Pancakes leave a countertop cooking machine through its right side, and this part closes the rest of that side. From the middle of the door's face and the counter (x, y back, z), its outer face lies at x 298.8; pancakes need the space in front of y 297 and below z 210, the door's side ends at y 40 up to z 274.5 and then slopes forward at 45° to y 2, and a top cover with its inner face at x 299 hangs down to z 316. The floor's underside at z 22 has M4 threads at x 287, y 311 and 339, the rear wall's front face at y 353 has 4.5 mm holes at x 289, z 50, 140 and 230, and a filter 10 mm thick and 94 mm high, centred at z 303 with its back at y 352.8, slides out sideways; 1,000 a year are needed, for a warm, greasy place.

A flat side with a few flanges suits 1 mm stainless 304, laser cut and folded; it resists grease and detergent.

The sheet reaches the floor only behind y 297. In front it stops at z 210, which leaves the exit free. Its top runs up to z 330, so 14 mm is held behind the top cover and needs no screws there.

A 20 mm flange under the floor takes the two M4 screws from below. A second 20 mm flange lies against the rear wall and carries three self-clinching nuts. It ends at z 244, below the filter's slot, which starts at z 255.

The front edge keeps 1 mm from the door. It has 7 mm flanges along both its upright and its 45° part, which stiffen the free edge and turn the raw sheet edge inward.

The 254 mm edge above the exit has a 7 mm inward flange too, along z 210 from y 45 to 295. A plain edge would be raw where hands reach for pancakes, and the top cover backs the sheet only from outside. With the door open, 10 N at the front edge would bend a plain 256 mm overhang (120 mm high, I = 10 mm⁴) inward by about 28 mm, unless the parts behind stopped it. The flange raises I to about 98 mm⁴ and cuts the bending to about 3.5 mm, of which 0.7 mm comes from the 2 mm notch at its rear end. Both sums hold the sheet fast at y 297; what it gives behind there comes on top. The flange's inner edge and its end notches are deburred, as a hand drawn back can brush them.

The part in build123d (millimetres):

```python
"""Right panel. Its slanting front edge and the edge above the exit are flanged too. side_panel can also draw the left panel (s = -1)."""

from collections import namedtuple
from math import atan2, cos, degrees, hypot, radians, sin, tan
from build123d import *

T = 1.0
B = 2 * T
M3_CLEAR = 3.4
M4_CLEAR = 4.5
CLINCH_HOLE = 5.4
PANEL_X = 298.8
SEAM = 316
FLOOR = 22
BACK = 354
WALL = 297  # the exit's rear end
PANEL_Y = 41
PANEL_KNEE = 275
PANEL_TOP = 330
EXIT_TOP = 210
VENT_Y, VENT_W, VENT_PITCH, VENT_COUNT, VENT_ROWS = 126, 5, 10, 10, ((229, 264), (269, 304))  # in the left panel
PANEL_SCREWS = [(s * 287, y) for s in (-1, 1) for y in (311, 339)]
BACK_SCREWS = [(-289, 50), (-289, 105), (289, 50), (289, 140), (289, 230), (-240, 33), (0, 33), (240, 33)]
EXHAUST = (231, 303)
Filter = namedtuple("Filter", "length height handle columns")
EXHAUST_FILTER = Filter(118, 94, 102, 4)
FILTER_T = 10
MOUNT_SCREW = (112, 218)


def front(y):
    """Sketch in x and z; a positive extrusion comes forward."""
    return Plane.XZ.offset(-y)


def side(x):
    """Sketch in y and z; a positive extrusion goes right."""
    return Plane.YZ.offset(x)


def level(z):
    return Plane.XY.offset(z)


def polar(r, angle):
    return r * cos(radians(angle)), r * sin(radians(angle))


def toward(p, q, distance):
    k = distance / hypot(q[0] - p[0], q[1] - p[1])
    return p[0] + k * (q[0] - p[0]), p[1] + k * (q[1] - p[1])


def turn_at(a, p, b):
    """The angle by which a path turns left at p."""
    u, v = (p[0] - a[0], p[1] - a[1]), (b[0] - p[0], b[1] - p[1])
    return atan2(u[0] * v[1] - u[1] * v[0], u[0] * v[0] + u[1] * v[1])


def shifted(points, distance, closed=False):
    """The path moved to its left; rounded corners stay concentric."""
    moved = []
    for k, p in enumerate(points):
        a, b = points[k - 1], points[(k + 1) % len(points)]
        first, last = not closed and k == 0, not closed and k == len(points) - 1
        heading = atan2(b[1] - p[1], b[0] - p[0]) if first else atan2(p[1] - a[1], p[0] - a[0])
        turn = 0 if first or last else turn_at(a, p, b)
        du, dv = polar(distance / cos(turn / 2), degrees(heading + turn / 2) + 90)
        moved.append((p[0] + du, p[1] + dv, *(r and r - distance * (1 if turn > 0 else -1) for r in p[2:])))
    return moved


def outline(points, mode=Mode.ADD):
    """A polygon; a third number rounds that corner."""
    corners, edges = [], []
    for k, p in enumerate(points):
        a, b, r = points[k - 1], points[(k + 1) % len(points)], p[2] if len(p) > 2 else 0
        half = abs(turn_at(a, p, b)) / 2
        start, end = toward(p, a, r * tan(half)), toward(p, b, r * tan(half))
        corners.append((start, end))
        if r:
            chord = ((start[0] + end[0]) / 2, (start[1] + end[1]) / 2)
            edges.append(Edge.make_three_point_arc(start, toward(p, chord, r / cos(half) - r), end))
    edges += [Edge.make_line(a[1], b[0]) for a, b in zip(corners, corners[1:] + corners[:1])]
    add(Face(Wire(edges)), mode=mode)


def rect(u0, u1, v0, v1, r=0, mode=Mode.ADD):
    outline([(u0, v0, r), (u1, v0, r), (u1, v1, r), (u0, v1, r)], mode)


def window(u0, u1, v0, v1, r=0):
    rect(u0, u1, v0, v1, r, Mode.SUBTRACT)


def discs(points, d, mode=Mode.ADD):
    add([Face(Wire.make_circle(d / 2, Plane((*p, 0)))) for p in points], mode=mode)


def holes(points, d):
    discs(points, d, Mode.SUBTRACT)


def slot(u, v, length, width, angle=0, mode=Mode.SUBTRACT):
    with BuildSketch(mode=Mode.PRIVATE) as shape:
        with Locations((u, v)):
            SlotOverall(length, width, rotation=angle)
    add(shape.sketch, mode=mode)


def folded(points, t=T):
    """The section of folded sheet: one face follows the points, and the metal lies to their left."""
    radii = [0, *(2 * t if turn_at(*points[k:k + 3]) > 0 else t for k in range(len(points) - 2)), 0]
    face = [(*p, r) for p, r in zip(points, radii)]
    outline(face + shifted(face, t)[::-1])


def handed(points, s):
    """A right-hand section, or its left-hand twin with the metal on the same side."""
    return points if s > 0 else [(-p[0], *p[1:]) for p in reversed(points)]


def pegs(plane, points, d, depth, mode=Mode.ADD):
    with BuildSketch(plane) as plan:
        discs(points, d)
    extrude(plan.sketch, depth, mode=mode)


def bores(plane, points, d, depth):
    pegs(plane, points, d, depth, Mode.SUBTRACT)


def side_panel(s, sill, lip_top, rear_top):
    """Its top slides up under the top cover; flanges take the screws below and behind."""
    inner = PANEL_X - 20
    with BuildPart(mode=Mode.PRIVATE) as part:
        with BuildSketch(side(s * PANEL_X)):
            outline([(PANEL_Y + B, sill), (WALL, sill), (WALL, FLOOR + T), (BACK - T - B, FLOOR + T), (BACK - T - B, PANEL_TOP),
                     (1, PANEL_TOP, 3), (1, SEAM - 1), (PANEL_Y, PANEL_KNEE), (PANEL_Y, lip_top + 2), (PANEL_Y + B, lip_top + 2)])
            if s > 0:
                window(BACK - FILTER_T - 2, BACK, EXHAUST[1] - EXHAUST_FILTER.height / 2 - 1, PANEL_TOP + 1)
            else:
                for k in range(VENT_COUNT):
                    for z0, z1 in VENT_ROWS:
                        slot(VENT_Y + k * VENT_PITCH, (z0 + z1) / 2, z1 - z0, VENT_W, 90)
                holes([MOUNT_SCREW], M3_CLEAR)
        extrude(amount=-s * T)
        with BuildSketch(level(sill)):
            folded(handed([(PANEL_X - 7, PANEL_Y), (PANEL_X, PANEL_Y), (PANEL_X, PANEL_Y + 5)], s))
        extrude(amount=lip_top - sill)
        with BuildSketch(level(FLOOR + 4)):
            folded(handed([(PANEL_X, BACK - 6), (PANEL_X, BACK - T), (inner, BACK - T)], s))
        extrude(amount=rear_top - FLOOR - 4)
        with BuildSketch(front(BACK - 4)):
            folded(handed([(inner, FLOOR - T), (PANEL_X, FLOOR - T), (PANEL_X, FLOOR + 4)], s))
        extrude(amount=BACK - 4 - WALL)
        bores(level(FLOOR), PANEL_SCREWS, M4_CLEAR, -T)
        bores(front(BACK - T), BACK_SCREWS, CLINCH_HOLE, T)
    return part.part


tip, length = Vector(PANEL_X, 1, SEAM - 1), hypot(PANEL_Y - 1, SEAM - 1 - PANEL_KNEE)
slant = Plane(tip, x_dir=(-1, 0, 0), z_dir=Vector(PANEL_X, PANEL_Y, PANEL_KNEE) - tip)
with BuildPart() as part:
    add(side_panel(1, EXIT_TOP, PANEL_KNEE - 4, 244))
    with BuildSketch(slant.offset(9)):
        rect(-1, B, -1, B)
    extrude(amount=length - 12, mode=Mode.SUBTRACT)
    with BuildSketch(slant.offset(10)):
        folded([(0, 5), (0, 0), (7, 0)])
    extrude(amount=length - 14)
    # The flange above the exit, with a notch at each end of its bend.
    with BuildSketch(front(WALL)):
        rect(PANEL_X - 8, PANEL_X + 1, EXIT_TOP - 1, EXIT_TOP + B)
    extrude(amount=WALL - PANEL_Y + 1, mode=Mode.SUBTRACT)
    with BuildSketch(front(WALL - 2)):
        folded([(PANEL_X - 7, EXIT_TOP), (PANEL_X, EXIT_TOP), (PANEL_X, EXIT_TOP + 5)])
    extrude(amount=WALL - PANEL_Y - 6)

result = part.part
```
